- One shaft drives both lifting worms of a machine's cross rail, so that its two ends rise together. 40 a year.
- Stations are from the middle of the top beam, positive toward the belt.
- Four ball bearings, 20 × 47 × 14, begin at -582, -422, 408 and 586. The beam's bore is 47 up to a shoulder at -582, then 40 to its closed end at -586, without shoulders for the inner two; the loaded shaft slides in from the belt end.
- Two worms, bore 20, each with a 6 mm cross hole in its hub, at -441 and 499. Spacers between worms and outer bearings pass on the thrust.
- Belt pulley: bore 20, 6 mm keyway, 607 to 640.
- A hand crank with a 14 mm square socket must fit through the belt guard, whose outer face is at 670.
- Torque: 5.1 N m from the motor × 1.97 = 10 N m, half to each worm, at 710 rpm.

Bearings, worms and spacers all have to slide along to their places, some of them far from the ends. The shaft is therefore one diameter, 20 mm, over nearly all of its 1,266 mm. C45 bar ground to h6 has that size as bought, which leaves only local cuts. Plain drawn bar won't do: it can be 0.05 mm thinner, and the bearings would creep on it.

The beam has no shoulders for the inner bearings, so each sits between two circlips. Their grooves are 1.3 wide and 19 across. The 6 mm cross holes take the worms' pins, and a 25 mm keyseat drives the pulley.

The end is milled to a 14 mm square from 652 to 682, so 12 mm stands out of the guard for the crank. Its rounded corners measure 18 across, so the pulley and bearings still pass over it.

As drawn, the guard leaves that end bare: under power it turns at 710 rpm, 12 mm outside, and can catch a sleeve or a hand. The belt guard's designer is therefore asked for a cap, 52 mm wide and 15 mm deep inside, screwed over the guard's 52 mm hole; it clears the end by 3 mm. It comes off only for cranking, with the main switch locked off, and the lift must not run without it.

Twist hardly tilts the rail. With 5 N m over the 0.94 m between the pins, a 20 mm bar twists 0.2°. Divided by 14 in the worm gear, on a 6 mm lead, that is 0.0003 mm.

The model, in OpenSCAD:

```openscad
// Worm shaft.

$fn = 96;

eps = 0.01;
TIGHT = 0.02;
LIFT_Y = 470;
BEAM_HALF = 600;
WORM_L = 40;
WORM_HUB = 38;
WORM_SPACER_L = 78;
WORM_BEARING_Y = 408;  // each worm runs between two bearings
PULLEY_GAP = 7;
PULLEY_W = 33;
GUARD_DEPTH = 64;
GUARD_PLATE_T = 6;

SIDES = [1, -1];

// A shaft along z through steps [diameter, end], chamfered at both ends.
module stepped(start, steps, lead = 0.8) {
    n = len(steps);
    r0 = steps[0][0] / 2;
    r1 = steps[n - 1][0] / 2;
    z = steps[n - 1][1];
    rotate_extrude()
        polygon([
            [0, start],
            [r0 - lead, start],
            [r0, start + lead],
            for (k = [0 : n - 2]) each [
                [steps[k][0] / 2, steps[k][1]],
                [steps[k + 1][0] / 2, steps[k][1]]
            ],
            [r1, z - lead],
            [r1 - lead, z],
            [0, z]
        ]);
}

module cross_hole(diameter, z = 0, reach = 40) {
    translate([0, 0, z])
        rotate([0, 90, 0])
            cylinder(d = diameter, h = 2 * reach, center = true);
}

// DIN 6885: width and depth in the shaft
function key_size(diameter) =
    diameter <= 12 ? [4, 2.5] : diameter <= 22 ? [6, 3.5] : [8, 4];

// In a shaft along z, on its +x side.
module keyseat(diameter, middle, length, play = -TIGHT) {
    width = key_size(diameter)[0] + play;
    depth = key_size(diameter)[1];
    translate([diameter / 2 - depth, 0, middle])
        rotate([0, 90, 0])
            linear_extrude(depth + 1)
                hull()
                    for (s = SIDES)
                        translate([s * (length - width) / 2, 0])
                            circle(d = width);
}

FAR_BEARING = -LIFT_Y - WORM_L / 2 - WORM_SPACER_L - 14;
INNER_BEARINGS = [-WORM_BEARING_Y - 14, WORM_BEARING_Y];
WORM_SHAFT_GROOVES = [for (z = INNER_BEARINGS) for (side = [-1.3, 14]) z + side];  // DIN 471

end = BEAM_HALF + GUARD_PLATE_T + GUARD_DEPTH + 12;

difference() {
    union() {
        stepped(FAR_BEARING - 2, [
            for (z = WORM_SHAFT_GROOVES) each [[20, z], [19, z + 1.3]],
            [20, end - 30]
        ]);
        // square for a hand crank; the guard needs a cap over it under power
        translate([0, 0, end - 31])
            linear_extrude(31)
                offset(r = 2)
                    square(14 - 2 * 2, center = true);
    }
    keyseat(20, BEAM_HALF + PULLEY_GAP + PULLEY_W / 2, 25);
    for (s = SIDES)
        cross_hole(6, s * LIFT_Y + WORM_HUB - 9);
}
```
